A small quadcopter carries its battery and load, 2 kg in all, strapped to a deck on eight posts. Design that deck. Datum: aircraft centre, x sideways, y aft, in mm.

- M3 posts at (±16.5, -103.5), (±15.5, ±32) and (±14, 93.5).
- Two upright camera cheeks, 2 thick, end in tabs 6 long that locate in the deck, at x = ±16.5, y = -95 and -80.5.
- The camera looks up to 40° above level from beneath the nose. Its lens front is then at y = -99, 7.5 below the deck, which must stay at least 40° off the lens's axis.
- Two battery leads, 11 wide together, rise through the deck's level on the centreline from about y = 84 aft.
- Straps must not creep along the deck.
- Loads: 80 N from the payload; in a tail landing, 125 N at the rear posts, with the post joints square.
- Propellers pass at x = ±26 beside y = ±96.

Two loads count. The payload's 80 N in the middle of the longest span, 71.5 mm, gives 1,430 N mm; with 25 mm of width left between slots, a 2 mm plate sees 86 MPa. The tail landing is worse: 125 x 61.5 / 2 = 3,840 N mm at the rear posts, where the lead notch and screw holes leave 14.6 mm. That is about 395 MPa, beyond 6061 but under the 500 MPa or so of 7075-T6. So it is 7075 sheet, routed.

The body is 40 mm wide, which leaves 6 mm to the propellers. The nose notch reaches back to y = -96, behind the lens front, and its front corners stay about 45° off the lens's axis; a very wide lens will see them. The tail notch widens from 9 to 22 mm for the leads.

Four side lugs stand out 3.5 mm at y = ±32 and stop the straps from sliding. Twelve slanted slots save about 5 g. The tab slots have 0.05 mm of play lengthwise, and their corners are relieved sideways so that the tabs' ends bear.

The model, in CadQuery:

```python
"""Top plate."""

import cadquery as cq

M3_HOLE = 3.2
TOP_T = 2
CHEEK_T = 2
HALF_W = 20
NOSE_Y, TAIL_Y = -107.5, 97.5
CORNER_R = 1.5
NOSE_POST, MID_POST, TAIL_POST = (16.5, -103.5), (15.5, 32), (14, 93.5)
NOSE_EDGE = [(13, NOSE_Y), (HALF_W, NOSE_Y)]
TOP_NOTCH = (9.5, -96)
TAIL_EDGE = [(HALF_W, TAIL_Y), (11, TAIL_Y), (4.5, 80)]  # notch for the battery leads
LUG_OUT, LUG_ROOT, LUG_TIP = 3.5, 24, 18  # lugs that keep the battery straps in place
DECK_SLOT_X = (6.5, 14)
DECK_SLOTS = [(14, 21.5, 18, 28), (33, 51, 36.5, 46.5), (60, 69.5, 55.5, 65)]  # from and to at the inner edge, then at the outer
DECK_SLOT_R = 1.2
CHEEK_X = 16.5
TAB_YS, TAB_L, TAB_PLAY, RELIEF_R = (-95, -80.5), 6, (0.15, 0.05), 0.9  # play across and along


def pair(x, y):
    return [(x, y), (-x, y)]


def both_sides(half):
    """A closed outline from its half on the +x side."""
    return [*half, *[(-x, y) for x, y in reversed(half)]]


NOSE_POSTS, TAIL_POSTS = pair(*NOSE_POST), pair(*TAIL_POST)
MID_POSTS = pair(MID_POST[0], -MID_POST[1]) + pair(*MID_POST)
TAB_SLOTS = [p for y in TAB_YS for p in pair(CHEEK_X, y)]


def tab_slot():
    """For a cheek's tab; the corners are relieved sideways, so that a tab's ends bear."""
    wide, long = CHEEK_T + TAB_PLAY[0], TAB_L + TAB_PLAY[1]
    x, y, r = wide / 2, long / 2, RELIEF_R
    return (
        cq.Workplane("XY")
        .moveTo(-x, -y)
        .lineTo(x, -y)
        .threePointArc((x + r, -y + r), (x, -y + 2 * r))
        .lineTo(x, y - 2 * r)
        .threePointArc((x + r, y - r), (x, y))
        .lineTo(-x, y)
        .threePointArc((-x - r, y - r), (-x, y - 2 * r))
        .lineTo(-x, -y + 2 * r)
        .threePointArc((-x - r, -y + r), (-x, -y))
        .close()
        .extrude(TOP_T)
    )


lugs = [(HALF_W + out, y + half) for y in (-MID_POST[1], MID_POST[1]) for out, half in ((0, -LUG_ROOT / 2), (LUG_OUT, -LUG_TIP / 2), (LUG_OUT, LUG_TIP / 2), (0, LUG_ROOT / 2))]
inner, outer = DECK_SLOT_X

plate = (
    cq.Workplane("XY")
    .polyline(both_sides([TOP_NOTCH, *NOSE_EDGE, *lugs, *TAIL_EDGE]))
    .close()
    .extrude(TOP_T)
    .edges("|Z")
    .fillet(CORNER_R)
)

slots = cq.Workplane("XY")
for a, b, c, d in DECK_SLOTS:
    slots = slots.polyline([(inner, a), (outer, c), (outer, d), (inner, b)]).close()
slots = slots.extrude(TOP_T).edges("|Z").fillet(DECK_SLOT_R)
slots = slots.mirror("YZ", union=True).mirror("XZ", union=True)
plate = plate.cut(slots)

tab = tab_slot()
for x, y in TAB_SLOTS:
    plate = plate.cut(tab.translate((x, y, 0)))

posts = (
    cq.Workplane("XY")
    .pushPoints(NOSE_POSTS + MID_POSTS + TAIL_POSTS)
    .circle(M3_HOLE / 2)
    .extrude(TOP_T)
)

result = plate.cut(posts)
```
